120 a year: the round door of a vacuum lock, lifted by hand and pressed on by a central spindle.

Datum is the seat's face and axis. The seat is a flat steel ring, bore 390, outside 412. An O-ring with a bore of 390 and a cord of 5 seals on it, and should be squeezed by a fifth. It must stay in the door when that is open.

The spindle's foot, 26 across, turns on a plastic disc 26 x 2 whose upper face is 15 above the seat. A cap 60 across holds the foot, with three M5 screws on a circle of 44 that reach 8 into the door.

A switch beside the seat, 210.5 from the axis, must find metal above it. A fixed pin leaves 217 free from the axis.

Full vacuum acts behind the door. A hard pull on the handle puts 7.7 kN on the spindle.

The door is lifted by hand, so it is aluminium 6061, turned from plate. It weighs about 3.8 kg; steel would be nearly three times that.

The disc is 428 across. It reaches over the switch and passes the pin with 3 to spare. It is 10 thick. Vacuum gives 1.25 x 0.101 MPa x (195 / 10)² = 48 MPa in the middle, taken as simply supported.

The hard pull is worse: 7.7 kN gives about 106 MPa just outside the boss. Both together stay near 150 MPa; the alloy yields at some 275.

A boss brings the middle to 15 and takes the cap's screws in blind holes 10 deep, so nothing pierces the door. A recess 2 deep holds the plastic disc.

The O-ring's groove is 4 deep, which squeezes the 5 cord by a fifth. Its inner wall is 396.6 across, so the ring is stretched over it and stays in when the door opens.

The part in CadQuery (millimetres):

```python
"""Door."""

import cadquery as cq

DOOR_D, DOOR_T, DOOR_BOSS_T, DOOR_SEAL = 428, 10, 15, (396, 5)
CAP_D = 60
CAP_CIRCLE = 44
CAP_THREAD_L = 10
THRUST_PAD = (26, 2)


def groove_sizes(bore, cord):
    """Inner radius, outer radius and depth of a face groove that squeezes an O-ring by a fifth; the ring is stretched over its inner wall."""
    return bore / 2 + 0.3, bore / 2 + 1.35 * cord, 0.8 * cord


def seal_groove(bore, cord):
    r0, r1, depth = groove_sizes(bore, cord)
    return cq.Workplane("XY").circle(r1).circle(r0).extrude(depth)


DOOR_PROFILE = [(DOOR_D / 2, 0), (DOOR_D / 2, DOOR_T - 2), (DOOR_D / 2 - 2, DOOR_T), (CAP_D / 2 + 8, DOOR_T), (CAP_D / 2 + 3, DOOR_BOSS_T)]

door = (
    cq.Workplane("XZ")
    .polyline([(0, 0), *DOOR_PROFILE, (0, DOOR_BOSS_T)])
    .close()
    .revolve(360, (0, 0), (0, 1))
    .cut(seal_groove(*DOOR_SEAL))
    .faces(">Z")
    .workplane(origin=(0, 0, DOOR_BOSS_T))
    .polarArray(CAP_CIRCLE / 2, 0, 360, 3)
    .hole(5, CAP_THREAD_L)
    .faces(">Z")
    .workplane(origin=(0, 0, DOOR_BOSS_T))
    .hole(THRUST_PAD[0] + 0.4, THRUST_PAD[1])
)

result = door
```
